A hollow bridge post, 28 wide and 80 deep, is open at the top. Close it, and let three leads of 5, 3 and 3 mm out on their way to a cable chain.

Measure from the post's inner face outward and from the middle of its depth. The hollow runs from 6 to 25 across and 34 to front and back. The post's outer corners are rounded by 3. It has M3 threads in its top at 6 and 21 across, each 36.5 to front and back. The leads leave at 15.5 across, 6 toward the front, through a rubber grommet that needs a 15 mm hole and has a 1.5 mm groove between lips 17.8 mm across.

The leads are still at this point, so there is no load to speak of. The machine works indoors. Quantity: 300 a year.

With no load, this is a flat lid, and the grommet settles its thickness: 1.5 mm sheet fills the groove. I use 5052-H32, laser-cut, then tumbled to take off the sharp edges and anodised.

The outline follows the post at 28 x 80 mm, with 3 mm radii at the outer corners, so no edge stands out to catch a sleeve. Four 3.4 mm holes meet the post's M3 threads.

The 15 mm hole spans 8 to 23 mm across, wholly over the hollow. The grommet's lower lip spans 6.6 to 24.4 mm, so it clears the post's walls by 0.6 mm on each side. About 5 mm of sheet remains between the hole and the outer edge.

The model, in build123d:

```python
"""Left post cap."""

import math
from build123d import *

UP = (0, 0, 1)
CUT = Mode.SUBTRACT
CLEAR = {3: 3.4, 4: 4.5, 5: 5.5, 6: 6.6, 8: 9}


def both(a):
    return (-a, a)


def grid(xs, ys):
    return [(x, y) for x in xs for y in ys]


def at_z(z, spots):
    return [(x, y, z) for x, y in spots]


SHEET = 1.5
POST_W = 28
POST_D = 80
POST_CAP_SCREWS, POST_CAP_WAY = grid((6, 21), both(36.5)), (-15.5, -6)


def outline(corners):
    """A closed outline through (x, y) corners; a third number rounds that corner."""
    spots, path = [Vector(c[0], c[1]) for c in corners], []
    for k, corner in enumerate(corners):
        p, r = spots[k], corner[2] if len(corner) > 2 else 0
        a, b = (spots[k - 1] - p).normalized(), (spots[(k + 1) % len(spots)] - p).normalized()
        half = math.radians(a.get_angle(b)) / 2
        path.append([p + a * (r / math.tan(half)), p + (a + b).normalized() * (r / math.sin(half) - r), p + b * (r / math.tan(half))] if r else [p])
    with BuildSketch() as sketch:
        with BuildLine():
            for here, ahead in zip(path, path[1:] + path[:1]):
                if len(here) == 3:
                    ThreePointArc(*here)
                if (here[-1] - ahead[0]).length > 1e-6:
                    Line(here[-1], ahead[0])
        make_face()
    return sketch.sketch


def prism(shape, axis, span, mode=Mode.ADD):
    """Extrudes a sketch or a list of corners along "x" (drawn in y, z), "y" (in x, z) or "z" (in x, y)."""
    plane = {"x": Plane.YZ.offset(span[0]), "y": Plane.XZ.offset(-span[1]), "z": Plane.XY.offset(span[0])}[axis]
    extrude(plane * (outline(shape) if isinstance(shape, list) else shape), amount=span[1] - span[0], dir=plane.z_dir, mode=mode)


def pegs(points, way, d, length, mode=Mode.ADD):
    with Locations(*[Plane(p, z_dir=way).location for p in points]):
        Cylinder(d / 2, length, align=(Align.CENTER, Align.CENTER, Align.MIN), mode=mode)


def drill(points, way, d, depth):
    pegs(points, way, d, depth, CUT)


def make_right_post_cap():
    d = POST_D / 2
    with BuildPart() as cap:
        prism([(0, -d, 1), (POST_W, -d, 3), (POST_W, d, 3), (0, d, 1)], "z", (0, SHEET))
        drill(at_z(0, POST_CAP_SCREWS), UP, CLEAR[3], SHEET)
    return cap.part


right = make_right_post_cap()
with BuildPart() as cap:
    mirror(right, Plane.YZ)
    drill([(*POST_CAP_WAY, 0)], UP, 15, SHEET)

result = cap.part
```
